Two of a drone's antennas hang below its body, clear of the rails that carry the camera. Design the arm that holds one antenna out from a rail.

- Datum: the flat top of a clamp on the rail, above the rail's axis; x points outboard.
- The clamp's top is 26 mm long in x and 8 mm wide, with M3 threads at x ±9.
- The antenna's jack stands at x 40 and points down. Its thread is 6.35 mm with one flat, 6 mm across. It suits a panel of about 3 mm, and its lock washer is 9.5 mm across.
- The jack's tail rises 13.5 mm above the panel. The drone's belly is 22 mm above the clamp.
- The jack must not turn when its nut or the antenna is tightened.
- Antenna and jack weigh up to 18 g; hard landings reach 12 g.
- 80 a year, for outdoor use.

This is a short flat arm with three holes, so I rout it from sheet. Phenolic laminate doesn't corrode outdoors.

The jack sets the thickness: 3 mm. With the 13.5 mm tail above it, 5.5 mm remains to the belly. The plate is 63 mm long, from 13 mm inboard of the rail to 10 mm beyond the jack. Its 18 mm width leaves about 4 mm of material on each side of the lock washer.

Both screws lie in line with the arm. At the outer one the section is (18 - 3.4) x 3² / 6 = 22 mm³. In a landing, 18 g at 12 g pulls with 2.1 N at a lever of 31 mm, which gives 3 MPa.

The jack's hole isn't round. It is 6.5 mm with a flat, 6.15 mm across, 0.15 mm over the thread. The flat takes the tightening torque, so one spanner is enough.

The part in CadQuery (millimetres):

```python
"""Outrigger."""

import math

import cadquery as cq

M3_CLEAR = 3.4
WEB_T = 3
SMA_D = 6.35
SMA_FLAT = 6
SMA_PLAY = 0.15
DAMPER_X = 9
SMA_X = 40

sma_r = (SMA_D + SMA_PLAY) / 2
flat_x = SMA_FLAT + SMA_PLAY - sma_r
flat_y = math.sqrt(sma_r**2 - flat_x**2)

plate = (
    cq.Workplane("XY")
    .box(SMA_X + 23, 18, WEB_T, centered=(True, True, False))
    .edges("|Z")
    .fillet(4)
    .translate(((SMA_X - 3) / 2, 0, 0))
    .faces(">Z")
    .workplane(origin=(0, 0, 0))
    .pushPoints([(-DAMPER_X, 0), (DAMPER_X, 0)])
    .hole(M3_CLEAR)
)

# A circle with one flat, at +x
sma_hole = (
    cq.Workplane("XY")
    .moveTo(SMA_X + flat_x, flat_y)
    .threePointArc((SMA_X - sma_r, 0), (SMA_X + flat_x, -flat_y))
    .close()
    .extrude(WEB_T)
)

result = plate.cut(sma_hole)
```
